Middle housing of a servo motor, between a front flange and a rear bracket 31 mm apart. Distances in mm from its front face, angles from the cable side, anticlockwise as seen from the rear.
- Grips a segmented iron ring, 72.1 outside, from 5 to 20; holds 1.91 N·m, also at 90 °C.
- Both neighbours: 80 across flats, corners cut back to 25.5 (R8.5 inside, R2 outside).
- Front spigot 69.99 × 3.5, with a 1 mm O-ring round its root, in a radial gap of 0.78.
- Rear spigot 72.59 × 2.5.
- Four M3 tie screws pass at radius 41.5, at 30° and every 90°.
- A 2.5 × 6 dowel, half sunk, in each end at radius 38.7, 195°.
- A 7 mm cable leaves at 0°, centred at 29.5. Its outlet, 21 wide, starts 7.5 ahead of that and sits on a flat 39.6 from the axis.
- The spigots run true to the iron's bore.
- 20,000 a year.

The outline is the same from end to end, so this is a 6063-T6 extrusion, sawn and bored. It has no draft to eat into a wall of 4 mm at the flats.

The bore is 72.0, so the frame goes on hot and ends 0.1 mm tight. Even on rigid iron the hoop stress averages no more than 0.1/72 × 69,000 = 96 N/mm². The thick lobes stretch less, so the thinnest wall, 3.6 mm at the diagonals, may see half as much again, some 145 N/mm²; 6063-T6 bears about 170 before it yields. At 90 °C about 0.04 mm is left. On rigid iron that would hold some 50 N·m, so a segmented ring can give a good deal and still hold 1.91. A lip of 69.6 stops the ring at 5 mm.

Shrinking opens the frame, so both spigot seats are finished afterwards, from the iron's bore. The O-ring lies in a step 1.5 mm deep at the front.

All eight lobes carry an extruded 3.5 mm hole; four pass the tie screws. The cable window is 7.2 wide and open to the rear, so the cable is laid in.

The part in CadQuery (millimetres):

```python
"""Stator frame; z = 0 is its front face, and x points to the cable side.

Names in _AT are stations: distances behind the motor's mounting face, which lies 11.5 ahead of z = 0.
"""

import math
import cadquery as cq

BODY = 80  # across the flats of flange and body
LOBE, LOBE_R, RELIEF_R = 25.5, 2, 8.5  # the corners are cut back for a key on the mounting bolts
FRAME_AT = 11.5
BRACKET_AT = 42.5
SEAM = 0.3  # chamfer at the ends of the frame
SPIGOT_PLAY = 0.01  # H7/j6 at both ends of the frame: the mounting face runs true to the shaft within 0.03 as drawn
TIE_R, TIE_ANGLE, LID_ANGLE = 41.5, 30, 60  # tie screws pass four lobes; the holes in the other four stay empty
FRONT_SPIGOT_D, FRONT_SPIGOT_H = 70, 3.5
DOWEL_D, DOWEL_L, DOWEL_R, DOWEL_ANGLE = 2.5, 6, 38.7, 195  # clocks flange and bracket on the frame
STATOR_D = 72
FRAME_LIP_D = 69.6  # the stator stops on this lip
REAR_SPIGOT_D, SEAT_RUN_OUT = 72.6, 0.3  # the shrink fit opens the frame, so the seats of both spigots are finished after it, from the stator's bore
FRAME_VOID = 3.5  # eight extruded holes
SEAL_GAP = 0.78
SEAL_GROOVE = 1.5
POWER_AT, WINDOW = 41, 7.2  # the power cable passes, in its jacket, a round-ended window between frame and bracket
STACK_AT = 16.5
REAR_SPIGOT_H = 2.5
POWER_FRONT = 7.5
POWER_W = 21
POWER_SEAT, POWER_SEAT_PLAY, POWER_SEAT_R = 39.6, 0.4, 2.1  # frame and bracket are milled to one plane under the outlet


def polar(r, angle):
    return r * math.cos(math.radians(angle)), r * math.sin(math.radians(angle))


def circle_of(r, count, first=0):
    return [polar(r, first + k * 360 / count) for k in range(count)]


def lean(depth, angle):
    return depth * math.tan(math.radians(angle))


def turned(points):
    """Half a section through (r, z) points, revolved about z."""
    return cq.Workplane("XZ").polyline(points).close().revolve(360, (0, 0), (0, 1))


def blind_hole(d, depth, drill_d, drill_depth):
    """A tapped or reamed hole that runs from z = 0 toward +z, with its drill's point."""
    point = drill_depth + lean(drill_d / 2, 31)
    return turned([(0, 0), (d / 2, 0), (d / 2, depth), (drill_d / 2, depth), (drill_d / 2, drill_depth), (0, point)])


TIES, LID_SCREWS = circle_of(TIE_R, 4, TIE_ANGLE), circle_of(TIE_R, 4, LID_ANGLE)
DOWEL = polar(DOWEL_R, DOWEL_ANGLE)
FRONT_SPIGOT_R = (FRONT_SPIGOT_D - SPIGOT_PLAY) / 2


def inside(path):
    """What a boring bar takes out within a path."""
    return turned([(0, path[0][1]), *path, (0, path[-1][1])])


def from_axis(edge):
    return math.hypot(edge.Center().x, edge.Center().y)


FRAME_L = BRACKET_AT - FRAME_AT
FRAME_BORE = [(STATOR_D / 2 + SEAM, FRAME_L), (STATOR_D / 2, FRAME_L - SEAM), (STATOR_D / 2, STACK_AT - FRAME_AT), (FRAME_LIP_D / 2, STACK_AT - FRAME_AT), (FRAME_LIP_D / 2, 0)]
SEAL_SEAT_R = FRONT_SPIGOT_R + SEAL_GAP
FRAME_SEAL_SEAT = [(SEAL_SEAT_R + SEAM, 0), (SEAL_SEAT_R, SEAM), (SEAL_SEAT_R, SEAL_GROOVE), (FRAME_LIP_D / 2 - 0.5, SEAL_GROOVE)]
FRAME_FRONT_SEAT = [(FRONT_SPIGOT_D / 2, SEAL_GROOVE), (FRONT_SPIGOT_D / 2, FRONT_SPIGOT_H + 0.1), (FRAME_LIP_D / 2 - 0.1, FRONT_SPIGOT_H + 0.1 + SEAT_RUN_OUT)]
FRAME_REAR_SEAT = [(REAR_SPIGOT_D / 2 + SEAM, FRAME_L), (REAR_SPIGOT_D / 2, FRAME_L - SEAM), (REAR_SPIGOT_D / 2, FRAME_L - REAR_SPIGOT_H),
                   (STATOR_D / 2 - 0.1, FRAME_L - REAR_SPIGOT_H - SEAT_RUN_OUT - 0.1)]
DOWEL_SEAT = (DOWEL_D - 0.02, DOWEL_L / 2 + 0.5, DOWEL_D - 0.2, DOWEL_L / 2 + 1.2)

frame = (
    cq.Workplane("XY")
    .rect(BODY, 2 * LOBE)
    .extrude(FRAME_L)
    .union(cq.Workplane("XY").rect(2 * LOBE, BODY).extrude(FRAME_L))
    .edges("|Z")
    .filter(lambda e: from_axis(e) < BODY / 2)
    .fillet(RELIEF_R)
    .edges("|Z")
    .filter(lambda e: from_axis(e) > math.hypot(BODY / 2, LOBE) - 0.1)
    .fillet(LOBE_R)
    .faces("<Z or >Z")
    .edges()
    .chamfer(SEAM)
)
for path in FRAME_BORE, FRAME_SEAL_SEAT, FRAME_FRONT_SEAT, FRAME_REAR_SEAT:
    frame = frame.cut(inside(path))

voids = cq.Workplane("XY").pushPoints(TIES + LID_SCREWS).circle(FRAME_VOID / 2).extrude(FRAME_L)

# The power outlet's seat
power_seat = (
    cq.Workplane("YZ", origin=(POWER_SEAT, 0, POWER_AT - POWER_FRONT - POWER_SEAT_PLAY - FRAME_AT + POWER_W / 2))
    .rect(POWER_W + 2 * POWER_SEAT_PLAY, POWER_W)
    .extrude(1)
    .edges("|X")
    .fillet(POWER_SEAT_R)
)
window = (
    cq.Workplane("YZ", origin=(BODY / 2, 0, POWER_AT + WINDOW / 2 - FRAME_AT))
    .slot2D(2 * WINDOW, WINDOW, 90)
    .extrude((STATOR_D - BODY) / 2 - 1)
)
dowel_hole = blind_hole(*DOWEL_SEAT)

result = (
    frame.cut(voids)
    .cut(power_seat)
    .cut(window)
    .cut(dowel_hole.translate((*DOWEL, 0)))
    .cut(dowel_hole.rotate((0, 0, 0), (1, 0, 0), 180).translate((*DOWEL, FRAME_L)))
)
```
